- First gear of a toy's drive, on the motor's shaft; 100,000 a year.
- Datum: the motor's front face. The plain steel shaft is 2 mm across and ends 9 mm ahead of it. A boss round the shaft ends at 1.6 mm.
- It drives a PA6 crown wheel of 32 teeth, module 0.5, pressure angle 20°, at a ratio of 4:1. The wheel's axis crosses the shaft at a right angle, 13.5 mm from the datum, and its teeth lie between radii of 7.8 and 9.05 mm.
- Up to 12,000 rpm; 0.7 mN m in normal running and 1.9 mN m at stall.
- Must not slip on the shaft. Grease, indoor use, low noise.

A 4:1 ratio against 32 teeth fixes eight teeth of module 0.5. So few teeth would be badly undercut, so the profile is shifted outward by 0.4 of a module and the tips are shortened a little to keep them from becoming sharp.

At stall the tooth force is only 1.9 / 2 = 0.95 N. Moulded acetal carries that easily and runs quietly on the nylon wheel.

The hub is the tight spot, with a root diameter of 3.15 mm round a 2 mm shaft. The bore is an octagon, 1.92 mm over its flats, so eight flats bite on the shaft. Its corners lie under the teeth, where there is most material, and 0.6 mm is left between a flat and the tooth gap.

The pinion is 5 mm long. The wheel's teeth cover only 1.25 mm of that, so its place on the shaft is not critical. A small cone at one end of the bore leads the shaft in.

The part in CadQuery (millimetres):

```python
"""Motor pinion. The eight flats of its bore bite on the shaft like a knurl, and its corners spare the hub.

z = 0 is the end with the cone. It faces the motor, 3.2 mm ahead of the motor's front face, and z runs toward the shaft's tip.
"""

import math
import cadquery as cq

PRESS = 0.08
MODULE, BACKLASH, SHIFT = 0.5, 0.08, 0.4
MOTOR_TEETH = 8
MOTOR_SHAFT = 2


def lean(degrees):
    return math.tan(math.radians(degrees))


def towards(at, degrees, far):
    return at[0] + far * math.cos(math.radians(degrees)), at[1] + far * math.sin(math.radians(degrees))


def half_tooth(teeth, shift, radius):
    """Half the angle that a tooth fills at that radius."""
    pressure, pitch = math.radians(20), MODULE * teeth / 2
    involute = lambda a: math.tan(a) - a
    thick = MODULE * (math.pi / 2 + 2 * shift * math.tan(pressure)) - BACKLASH / 2
    return thick / (2 * pitch) + involute(pressure) - involute(math.acos(min(pitch * math.cos(pressure) / radius, 1)))


def spur(teeth, shift, low, high, turn=0.0):
    """Involute teeth of 20 degrees; one of them points turn degrees from x."""
    pitch = MODULE * teeth / 2
    root, tip = pitch + MODULE * (shift - 1.25), pitch + MODULE * (shift + (0.85 if teeth < 12 else 1))
    start = max(root + 0.02, pitch * math.cos(math.radians(20)))
    middle, step = (start + tip) / 2, 360 / teeth

    def spot(r, side, k):
        return towards((0, 0), turn + k * step + side * math.degrees(half_tooth(teeth, shift, r)), r)

    outline = cq.Workplane("XY", origin=(0, 0, low)).moveTo(*spot(root, -1, 0))
    for k in range(teeth):
        if k:
            outline = outline.lineTo(*spot(root, -1, k))
        outline = (
            outline.lineTo(*spot(start, -1, k))
            .threePointArc(spot(middle, -1, k), spot(tip, -1, k))
            .lineTo(*spot(tip, 1, k))
            .threePointArc(spot(middle, 1, k), spot(start, 1, k))
            .lineTo(*spot(root, 1, k))
        )
    return outline.close().extrude(high - low)


flats = MOTOR_SHAFT - PRESS
bore = cq.Workplane("XY").polygon(8, flats / math.cos(math.pi / 8)).extrude(5)

mouth = MOTOR_SHAFT / 2 + 0.2
cone = cq.Workplane(obj=cq.Solid.makeCone(mouth, mouth - 0.4 * lean(35), 0.4))

pinion = spur(MOTOR_TEETH, SHIFT, 0, 5, -90).cut(bore).cut(cone)

result = pinion
```
